A drone's camera unit, 0.5 kg, hangs below the frame but rests on soft dampers above it. One part links the two.

Datum: pan axis, and the pan motor's top face as height 0.
1. Four dampers, 0.7 N/mm each, end at height 29 with M3 threads at x = ±32, y = ±22.
2. The frame plate between, height 10 to 12, has a 52 mm round hole. Leave 5 mm to sway.
3. The motor has four M2.5 threads, 5 mm deep, on a 20 mm circle, and a 7 mm hollow shaft for leads. M2.5 × 6 screws go in from above.
4. Leads arrive from the rear at about height 17.
5. A 3 mm pin turns with the camera at 22 mm radius, its top at height 3. It must be stopped just past 160° each way from straight back.
6. If a damper tears, the camera must not fall.
7. Hard landing: 1.5 m/s. 60 a year.

Plate, neck and stop would be three screwed parts in metal. Sintered PA12 makes them one, light and without tooling.

The top is 76 × 56 mm and 2 mm thick. It is larger than the frame's 52 mm hole, so it cannot fall through. A neck 30 mm across with a 2 mm wall reaches down to the motor and leaves 11 mm all round to sway. Its floor is 3 mm thick, so the screws enter the motor by 3 mm. A 9 mm hole passes the leads, which come in through a 14 mm window at the rear.

In front, a lug 10 mm wide meets the pin. Half the lug and half the pin make 6.5 mm at 22 mm radius, or 17°, so pan ends at 163° each way.

In a hard landing the dampers would need 1.5 × √(0.5/2,800) = 20 mm of travel, more than their 17 mm height. They will bottom, so plate and dampers need a drop test.

The part in FreeCAD (millimetres):

```python
"""Gimbal plate. The pan axis is x = y = 0, +y is forward, and the pan motor's top face (height 0 in the brief) is at z = 229."""

import math
import FreeCAD as App
import Part
from FreeCAD import Vector

ARM_Z = 256
M3_CLEAR = 3.4
M25_CLEAR = 2.9
CLAMP_H = 15
PLATE_T = 2
LOWER_Z = ARM_Z - CLAMP_H - PLATE_T


def corners(x, y):
    return [(x, y), (-x, y), (-x, -y), (x, -y)]


def polar(radius, angle, across=0):
    """The point at that radius along a line at that angle, and so far to the left of it."""
    c, s = math.cos(math.radians(angle)), math.sin(math.radians(angle))
    return radius * c - across * s, radius * s + across * c


def ring_of(radius, count, start=0):
    return [polar(radius, start + 360 * k / count) for k in range(count)]


GIMBAL_PLATE = (76, 56)
DAMPER_H = 17
DAMPERS = corners(32, 22)
GIMBAL_BOLTS = ring_of(10, 4, 45)
GIMBAL_PLATE_Z = LOWER_Z + PLATE_T + DAMPER_H  # it stands on the dampers, and its neck reaches down through the frame plate
NECK_D, NECK_Z, NECK_WINDOW = 30, 229, 14
YOKE_T = 3
YOKE_BORE = 9
STOP_REACH = 24
PAN_LUG = (10, 5)

plate = Part.makeBox(*GIMBAL_PLATE, PLATE_T, Vector(-GIMBAL_PLATE[0] / 2, -GIMBAL_PLATE[1] / 2, GIMBAL_PLATE_Z))
plate = plate.makeFillet(6, [e for e in plate.Edges if e.BoundBox.ZLength > 1])

neck = Part.makeCylinder(NECK_D / 2, GIMBAL_PLATE_Z - NECK_Z, Vector(0, 0, NECK_Z))
lug = Part.makeBox(PAN_LUG[0], STOP_REACH - 1, PAN_LUG[1], Vector(-PAN_LUG[0] / 2, 0, NECK_Z))
plate = plate.multiFuse([neck, lug]).removeSplitter()

cuts = [Part.makeCylinder(M3_CLEAR / 2, PLATE_T + 2, Vector(x, y, GIMBAL_PLATE_Z - 1)) for x, y in DAMPERS]
cuts.append(Part.makeCylinder(NECK_D / 2 - PLATE_T, GIMBAL_PLATE_Z - NECK_Z, Vector(0, 0, NECK_Z + YOKE_T)))

# the leads come in here
window = Part.makeBox(
    NECK_WINDOW, NECK_D / 2 + 1, NECK_WINDOW,
    Vector(-NECK_WINDOW / 2, -NECK_D / 2 - 1, LOWER_Z + PLATE_T + 5 - NECK_WINDOW / 2),
)
cuts.append(window.makeFillet(4, [e for e in window.Edges if e.BoundBox.YLength > 1]))

cuts.append(Part.makeCylinder(YOKE_BORE / 2, YOKE_T + 2, Vector(0, 0, NECK_Z - 1)))
for x, y in GIMBAL_BOLTS:
    cuts.append(Part.makeCylinder(M25_CLEAR / 2, YOKE_T + 2, Vector(x, y, NECK_Z - 1)))

for tool in cuts:
    plate = plate.cut(tool)

result = plate.removeSplitter()
Part.show(result)
```
